A drone's motor controller sits in a plastic case closed by a flat heat sink, and the joint between them must keep out spray and wash water to IP65. The case's rim is 150 x 82 mm with 5 mm corners and a 2.5 mm wall, and hard posts hold the heat sink 1.35 mm above it; from the centre, M4 screws pass at 23 mm one way and 57 mm the other, 33 mm either side, through 10.7 mm bosses level with the rim, and a 4.6 mm post stands 8 mm to each side of every screw along the length. Water can also creep up the screw holes, the middle must stay open for a 36 x 41 mm thermal pad, and the lid comes off for service; 8,000 are needed yearly.

The posts fix the gap, so the thickness fixes the squeeze. Closed-cell foam 2 mm thick is pressed by (2 - 1.35) / 2 = 32 percent, which seals moulded plastic without much force from four screws.

The band is 4 mm wide, 1.5 mm more than the wall, so a small shift still leaves the rim covered. Beside the screws the opening narrows from 74 to 55 mm, and the foam surrounds each screw and post. That closes the path up the screw holes as well as the rim.

All twelve holes are 4.8 mm. They slip over the posts, which also hold the gasket in place while the lid goes on. The thinnest strip, between a post's hole and the opening, is about 1.7 mm, so the sheet needs careful stripping from the die. A steel-rule die cuts outline, opening and holes in one stroke.

The model, in CadQuery:

```python
"""Controller gasket. x is measured from the motor's axis, so the case's centre lies at x = -137, y = 0."""

import cadquery as cq

FOAM = 2
ESC_X = -137
ESC_L = 150
ESC_W = 82
STRAP_X = (-160, -80)
STRAP_Y = 33

STRAP_SCREWS = [(0, -STRAP_Y), (0, STRAP_Y)]
ESC_GASKET_HOLE = 4.8
ESC_SCREWS = [(x, y) for x in STRAP_X for _, y in STRAP_SCREWS]
ESC_STOPS = [(x + s * 8, y) for x, y in ESC_SCREWS for s in (-1, 1)]  # posts that the heat sink is screwed down on


def round_bosses(length, width, waist):
    """An oblong about the case's middle, drawn in to this waist beside the four bosses."""
    (a, b), full, narrow = (x - ESC_X for x in STRAP_X), width / 2, waist / 2
    side = [(-length / 2, full), (a - 16, full), (a - 9, narrow), (a + 9, narrow), (a + 16, full), (b - 16, full), (b - 9, narrow), (length / 2, narrow)]
    return [(x, -y) for x, y in side] + side[::-1]


ESC_OPENING = [(ESC_X + x, y) for x, y in round_bosses(ESC_L - 8, ESC_W - 8, 2 * STRAP_Y - 11)]

opening = cq.Workplane("XY").polyline(ESC_OPENING).close().extrude(FOAM).edges("|Z").fillet(2)

gasket = (
    cq.Workplane("XY")
    .moveTo(ESC_X, 0)
    .rect(ESC_L, ESC_W)
    .extrude(FOAM)
    .edges("|Z")
    .fillet(5)
    .cut(opening)
    .pushPoints(ESC_SCREWS + ESC_STOPS)
    .circle(ESC_GASKET_HOLE / 2)
    .cutBlind(FOAM)
)

result = gasket
```
